The side bumper of a platform trolley is screwed to upright steel legs, and each leg needs stiffening from behind. A leg is 3 mm sheet, 28 mm wide low down and 35 mm at the top, welded flat against the outer face of a 30 mm square frame tube. The tube's underside is 204 mm above the floor. The bumper's M5 screw sits in the leg at 130 mm, with its 8.5 mm head on the inner side, where a hex key must reach it. A side strike pushes inward at that screw with up to 700 N. The space under the tube is free over the tube's full width. Leg and tube are mild steel and are painted after welding. Quantity: 1,200 a year, four per trolley.

Alone, the leg fails. The strike acts 74 mm below the tube, so it bends the leg by 700 x 74 = 52 N m, and a 35 x 3 strip would see nearly 1,000 MPa. A rib standing square on the leg's inner face cures that.

It is a flat laser-cut piece of 3 mm S235, the leg's own thickness and steel, so it welds easily. At the top it is 30 mm deep, the full width of the tube, where the moment is largest; leg and rib together then see about 60 MPa. Toward the screw the moment fades, so the rib tapers to 12 mm.

It ends at 136 mm above the floor. The screw's head reaches 134.25, which leaves it free for the key. The rib is welded to the tube along its top edge, and to the leg along its two sides only: a 3 mm bead round its foot would reach down to 133, under the head. Below the rib the bare leg has only 6 mm of lever, about 100 MPa. With no bend and no hole, the same piece serves both sides.

CAD program (build123d, mm):

```python
"""Hanger gusset, the rib behind a leg. x runs inward from the leg's inner face, y up from the floor, z through the thickness."""

from build123d import *

DECK_Z = 240
SHELL_WALL = 4
SHEET_T = 2
TUBE = 30
FRAME_TOP = DECK_Z - SHELL_WALL - SHEET_T
FRAME_LOW = FRAME_TOP - TUBE
HANGER_T = 3
HANGER_GUSSET_FOOT, HANGER_GUSSET_LOW = 12, 136  # behind each leg, from above its screw to the tube

with BuildPart() as gusset:
    with BuildSketch():
        Polygon((0, HANGER_GUSSET_LOW), (HANGER_GUSSET_FOOT, HANGER_GUSSET_LOW), (TUBE, FRAME_LOW), (0, FRAME_LOW), align=None)
    extrude(amount=HANGER_T)

result = gusset.part
```
